The turning half of a water-lubricated bearing that guides a pump shaft above its first impeller. Heights count from that impeller's upper face, on which the part stands.

- Shaft: 16 mm stainless steel, 2,920 rpm.
- Fixed half: a silicon carbide bush of 23 mm bore, from 2.5 to 12.5 mm up.
- On top: a steel sleeve, 21 mm outside and 16.1 mm bore, with 0.3 mm chamfers. Its length will be cut to suit this part.
- A nut clamps the whole row along the shaft with about 5 kN. Impeller thrust can add 1.3 kN. This grip alone turns the part.
- Before the coupling is tightened, the shaft can stand 2.5 mm above or below its running height. The bush should stay covered throughout.
- We need 6,000 a year.
- Clean water up to 90 °C is the only lubricant, and the bearing should run for years.

Water makes a thin film, so both running surfaces must be hard and keep their size. I pair the silicon carbide bush with a journal of the same material. It is pressed and fired as a plain ring. Bore and outside are then ground in one holding, so that they share one axis, and the ends are ground square to them.

- **Outside:** 22.92 mm in a 23 mm bush leaves 0.04 mm a side for the film.
- **Length:** 15 mm is the bush's 10 mm plus 2.5 mm at each end. Apart from the 0.4 mm chamfers, it covers the bush over the whole travel.
- **Bore:** 16.1 mm. From 20 to 90 °C the steel shaft grows about 0.01 mm more than the ceramic, so it cannot burst the ring.
- **Ends:** the sleeve touches between 16.9 and 20.4 mm, an area of 103 mm². 6,300/103 = 61 MPa is pure compression, which this ceramic bears easily.

The model, in build123d:

```python
"""Bearing journal."""

from build123d import *

JOURNAL_D = 23
JOURNAL_L = 15
SHAFT_D = 16
SHAFT_BORE = SHAFT_D + 0.1
JOURNAL = (JOURNAL_D - 0.08, SHAFT_BORE, JOURNAL_L, 0.4)
UP = (Align.CENTER, Align.CENTER, Align.MIN)
CUT = Mode.SUBTRACT


def tube(outer, bore, length, edge=0.0):
    with BuildPart() as ring:
        Cylinder(outer / 2, length, align=UP)
        Cylinder(bore / 2, length, align=UP, mode=CUT)
        if edge:
            chamfer(ring.edges().filter_by(GeomType.CIRCLE), edge)
    return ring.part


result = tube(*JOURNAL)
```
